- Closes the gap where a tug's handle column passes through its plastic top cover.
- Datum: column centre line; x rearward; z = 0 on the cover's flat land.
- Column: 91 wide, from x = −27.5 to a rear panel at x = 29.5. The panel's screw heads stand 3.1 mm proud, in pairs at z = 52, 347 and 519.
- The cover's slot is 104 wide, starts at x = −31.5 and runs out to the rear. Behind the column, from x = 30.5, a sheet-metal tongue 100 wide shuts it, 6 mm below the land. The land round it is flat to a radius of 76 mm.
- The rear panel begins at z = 32.
- For a battery change the collar must slide up the column, past the lower screws, and stay up without a tool.
- It carries no load. Tooling must suit 500 a year.

With no load and a small run, this is a vacuum-formed piece: 3 mm ABS drawn over a cone, with the opening routed afterwards. The draw stretches the sheet to about 1.5 times its area, which leaves 2 mm on average. The top meets the form first and stays thicker, so the skirt comes out thinner than that, about 1.2 mm if the top keeps its 3 mm, and not the 3 mm drawn; without load that is enough. The cone is 30 mm high, just under the panel, and narrows from a 75 mm radius to 62. That slope frees it easily from the form. In its drawn place the foot lies on the flat land, with 1 mm to spare, and covers the slot's front corners, which lie 61 mm from the centre. Pushed fully forward, by 5.6 mm, it overhangs the land by 4.6 mm in front. It still covers the corners, but the opening then lies 6.1 mm clear of the column's front and bares the slot's 4 mm gap there. Only friction prevents this, so the cover needs two stick-on rubber buffers on its land, one on each side of the slot, just inside the rear of the foot, set to stop the collar after 2 mm. That leaves 2.5 mm in front of the column, and the collar still laps the slot's front edge by 1.5 mm.

The opening is 62 × 94 mm and sits 3 mm behind the column's centre. This leaves 1.5 mm on each side, 0.5 mm in front, and 1.4 mm behind the screw heads, so the collar slides over them.

The same play holds it up. Above the middle pair of screws, the collar is pushed forward; the opening's rear edge then lies over the heads and hangs there. The top edge is rounded by 6 mm, and the opening's corners still fall on the flat top.

CAD program (FreeCAD, mm):

```python
"""Collar. For a change of batteries it is slid up the column."""

import math
import FreeCAD as App
import Part
from FreeCAD import Vector

COVER_T = 3
COVER_R = 6
COLLAR_R, COLLAR_TOP_R, COLLAR_H, COLLAR_HOLE, COLLAR_HOLE_R, COLLAR_SHIFT = 75, 62, 30, (62, 94), 4, 3


def collar_body(wall=0, below=0):
    lean = (COLLAR_R - COLLAR_TOP_R) / COLLAR_H
    foot, height = COLLAR_R - wall * math.hypot(1, lean), COLLAR_H - wall
    body = Part.makeCone(foot + lean * below, foot - lean * height, height + below, Vector(0, 0, -below))
    top = [e for e in body.Edges if e.BoundBox.ZMin > height - 0.1]
    return body.makeFillet(COVER_R - wall, top)


length, width = COLLAR_HOLE
hole = Part.makeBox(length, width, COLLAR_H, Vector(COLLAR_SHIFT - length / 2, -width / 2, 0))
hole = hole.makeFillet(COLLAR_HOLE_R, [e for e in hole.Edges if e.BoundBox.ZLength > COLLAR_H / 2])

collar = collar_body().cut(collar_body(COVER_T, 1)).cut(hole)

result = collar
Part.show(result)
```
